We need the driven cross axle of a small six-legged running toy, 200,000 a year. It turns at up to 440 rpm in greased plastic bores and gets handled with damp fingers.

All positions run along the axle from the toy's centre plane, left positive, in mm:
- bearings, 2.12 across, the outermost ending at −10.9 and 12.65;
- a gear with a 1.94 bore, from −3.4 to −6.2, and another from −13.2 to −14.8;
- a nylon leg at each end, with a 1.93 bore that grips the last 6.0. The bore floors are at 23.1 and −24.8, and the axle must seat on both.

When a child leans on the toy, each leg pushes up with 15 N at its rim, at 27.9 and −29.6. The axle must not take a set. Gears and legs pass up to 89 N mm into it, and the legs must never pull off.

The right leg decides the steel. Its rim lies 18.7 mm outside the bearing, so 15 N gives 280 N mm, or 357 MPa in a 2.0 mm round. Soft wire would stay bent; 23MnB4, hardened, has ample reserve. The bores rule out a thicker axle.

It is 47.9 mm long, from one bore floor to the other, cut from wire and pointed at both ends in the header so that it enters the bores without shaving them. The seats of gears and legs are knurled to carry the torque.

A knurl alone doesn't stop a leg from creeping off. Two ring grooves at each end, 0.45 wide and 1.76 across, let the nylon settle in behind a steel edge. They lie within the hubs, where the bending is smaller: 104 N mm, under 200 MPa. Nickel plating keeps off rust.

CAD program (CadQuery, mm):

```python
"""Middle axle. Z = 0 is its left end, 23.1 from the toy's centre plane, and Z points to the toy's right.

The knurls under the gears and legs are not drawn.
"""

import cadquery as cq

LEAD_IN = 0.3
AXLE_D = 2.0
BARB_D, BARB_W, BARB_AT = 1.76, 0.45, (0.8, 1.7)  # ring grooves, from each end of an axle
LEGS = {"right": (13.7, 19.0, 1.0, -1), "left": (13.7, 17.4, 1.0, 1),
        "right middle": (14.8, 24.6, 1.09, -1), "left middle": (12.8, 22.9, 1.09, 1)}
BORE_END = 0.2


def shaft_profile(d, length, lead_in=LEAD_IN):
    end = d / 2 - lead_in * 2 / 3
    return [(0, 0), (end, 0), (d / 2, lead_in), (d / 2, length - lead_in), (end, length), (0, length)]


def shaft(profile):
    return cq.Workplane("XZ").polyline(profile).close().revolve(360, (0, 0, 0), (0, 1, 0))


def axle_end(kind):
    """From the middle to the floor of this leg's bore, which stops on the axle and so sets the end float."""
    return LEGS[kind][1] + BORE_END


MIDDLE_AXLE_L = axle_end("left middle") + axle_end("right middle")


def barbs(length):
    """The ring grooves at both ends of an axle: from, to."""
    return [(z, z + BARB_W) for start in BARB_AT for z in (start, length - start - BARB_W)]


length = MIDDLE_AXLE_L

rod = shaft(shaft_profile(AXLE_D, length))
for start, _ in barbs(length):
    groove = cq.Workplane("XY", origin=(0, 0, start)).circle(AXLE_D).circle(BARB_D / 2).extrude(BARB_W)
    rod = rod.cut(groove)

result = rod
```
